In a powered hip joint, a crank swings through 155° between two fixed stops, and a hand resting on the hip must not get in between. The stops are part of a foot of 46 mm radius round the hip axis, which stands on a flat plate; a bridge covers it 7.8 mm above that plate. The crank leaves this gap radially. It is 39.9 mm wide, and each flank has an M3 thread 55 mm from the axis and 4 mm below the plate's face, beyond the plate's edge, which lies 41.5 mm from the axis where the crank swings. The bridge covers only the foot and the middle of the joint; where the crank swings, the roof is the hip's outer cover, with its inside up to 11.8 mm above the plate's face. The guard sees only the push of a hand, some grease and temperatures from −20 to 50 °C. Two go into each exoskeleton, so 400 are made a year.

A fixed fence would need a slot for the crank, and that slot would be a new trap. So the guard turns with the crank: a ring round the stops, open only where the crank itself fills the gap.

It is 94 mm inside and 98 outside, which leaves 1 mm to the foot and a 2 mm wall. Its height of 5.8 mm leaves 1 mm over the plate and 1 mm under the bridge, too little for a fingertip. That holds only along the foot. Where the crank swings, up to 5 mm stays open between ring and cover, and 5.5 mm between ring and plate's edge. A fingertip can reach up to 10 mm into a slot of 4 to 6 mm (ISO 13857), and the foot's ends lie within 3 mm, so as drawn the guard misses its need.

Two changes are needed. The cover must get a rib inside, 3 mm deep, over the ring where the crank swings, which leaves 2 mm; the ring itself can't be higher, since it passes under the bridge. And the ring's lower edge must get a lip, 1.5 mm thick, that reaches 3.5 mm inward and leaves 2 mm to the plate's edge. To let the lip pass, the foot must be cut back to the plate's edge over its lowest 3.5 mm.

The screw threads lie below the ring's level, so two ears 2.5 mm thick step down along the crank's flanks to reach them. Ring and stepped ears in one piece would need a complicated mould. Powder-printed PA12 makes them without tools, and is tough enough to flex when a hand leans on it.

The model, in FreeCAD:

```python
"""Finger guard. Turns with the crank, and keeps fingers out from between it and its stops. The hip axis is z, the crank points along x, and the plate's face lies at z = 41"""

import FreeCAD as App
import Part
from FreeCAD import Vector

HINGE_W = 34
KNUCKLE = 10.2
STRUT_WIDE = 30
THRUST = 0.5
LUG = 4.4
CRANK_HALF = STRUT_WIDE / 2 + 0.05 + THRUST + LUG
CLEAR = {2: 2.4, 2.5: 2.9, 3: 3.4, 4: 4.5, 5: 5.5}

BRIDGE_FOOT = (29, 46)
GUARD_D = (2 * BRIDGE_FOOT[1] + 2, 2 * BRIDGE_FOOT[1] + 6)
GUARD_W = (42, 47.8)
GUARD_EAR = 2.5
GUARD_SCREW = (55, 37)

(bore, outer), (low, high), (x, w) = GUARD_D, GUARD_W, GUARD_SCREW
ear = [(40, low), (40, high), (43.5, high), (47, HINGE_W + KNUCKLE - 0.5), (x + 4, HINGE_W + KNUCKLE - 0.5), (x + 4, w - 4), (x - 4, w - 4)]
ear_half = CRANK_HALF + GUARD_EAR

guard = Part.makeCylinder(outer / 2, high - low, Vector(0, 0, low))
profile = Part.makePolygon([Vector(px, -ear_half, pz) for px, pz in [*ear, ear[0]]])
guard = guard.fuse(Part.Face(profile).extrude(Vector(0, 2 * ear_half, 0))).removeSplitter()
guard = guard.cut(Part.makeCylinder(bore / 2, high - (w - 4), Vector(0, 0, w - 4)))
guard = guard.cut(Part.makeBox(outer, 2 * CRANK_HALF, high - (w - 4), Vector(0, -CRANK_HALF, w - 4)))
guard = guard.cut(Part.makeCylinder(CLEAR[3] / 2, 2 * outer, Vector(x, -outer, w), Vector(0, 1, 0)))

result = guard.removeSplitter()
Part.show(result)
```
